- Cools four power transistors of a server supply's bridge: 11 W each, 44 W together.
- Datum: the face they bear on, x 0, mid length, top of the circuit board; x toward the transistors, y along the air, z up; mm.
- Transistors: M3 screws at z 19.3, y ±5.5 and ±16.5, reaching 4.9 into the sink side. Bodies end at z 22.5, screw heads at x 5.5. Their tabs are bare and live: a silicone pad on the sink's face, 0.2 thick, y ±23, z 5 to 24, and a bush round each screw insulate them from the sink.
- Board: M3 screws from below at x -7.5, y ±16.5, entering 4.4. Live vias lie in the board below x -4.5 to 0.
- A temperature sensor, 3.6 × 9 × 1.8, needs a flat seat near the transistors.
- Room: x -18.7 to 7, y -23 to 24, z up to 30.8.
- Forced air along y, up to 48 °C.
- 50,000 a year.

Everything except the screw holes is constant along the air, so an aluminium 6063-T6 profile, sawn to 44, drilled and tapped, does the job. It is 17 deep and 29.9 high, close to the room's limits.

The web behind the transistors is 4.5 thick. That gives their screws nine turns of M3 and spreads the heat upward and downward. Six fins, 1.2 thick on a 4 pitch, stand 12.5 out from it. Their two sides add up to 6 × 2 × 12.5 × 44 = 6600 mm². A profile 11 deep would have about half that fin area for the same 44 W.

The two top fins also reach 5 over the transistors, where the space is free above the pad's edge at z 24. The sensor is glued on the lower of these, in a gap of 2.8. The base is 4.5 thick for the board screws, and the web's foot is raised 1 so that it stays off the live vias.

The part in FreeCAD (millimetres):

```python
"""Bridge heat sink."""

import FreeCAD as App
import Part
from FreeCAD import Vector

SINK_L = 44
BRIDGE_W = 17
SINK_H = 29.9
SINK_WEB = 4.5
FIN_T = 1.2
FIN_PITCH = 4
FINS = 6
SINK_SCREWS = [(-7.5, -16.5), (-7.5, 16.5)]
FET_PITCH = 11
FET_HOLE_Z = 19.3
FET_Y = [(k - 1.5) * FET_PITCH for k in range(4)]


def bar(x0, x1, z0, z1):
    """A rectangle of the section, over the sink's whole length."""
    return Part.makeBox(x1 - x0, SINK_L, z1 - z0, Vector(x0, -SINK_L / 2, z0))


def sink_body(width):
    """The transistors lie on x = 0; the two top fins reach over them. The web stands clear of the board's vias."""
    body = (
        bar(-SINK_WEB, 0, 0, SINK_H)
        .fuse(bar(-width, 0, 0, SINK_WEB))
        .cut(bar(-SINK_WEB, 0, 0, 1))
    )
    for k in range(FINS):
        z = SINK_H - k * FIN_PITCH
        body = body.fuse(bar(-width, 5 if k < 2 else 0, z - FIN_T, z))
    body = body.removeSplitter()
    edges = [e for e in body.Edges if abs(e.tangentAt(e.FirstParameter).y) > 0.999]
    return body.makeFillet(0.4, edges)


# M3
fet_holes = [
    Part.makeCylinder(1.5, SINK_WEB + 0.5, Vector(0, y, FET_HOLE_Z), Vector(-1, 0, 0))
    for y in FET_Y
]
screw_holes = [
    Part.makeCylinder(1.5, SINK_WEB + 0.5, Vector(x, y, 0)) for x, y in SINK_SCREWS
]

result = sink_body(BRIDGE_W).cut(fet_holes + screw_holes)
Part.show(result)
```
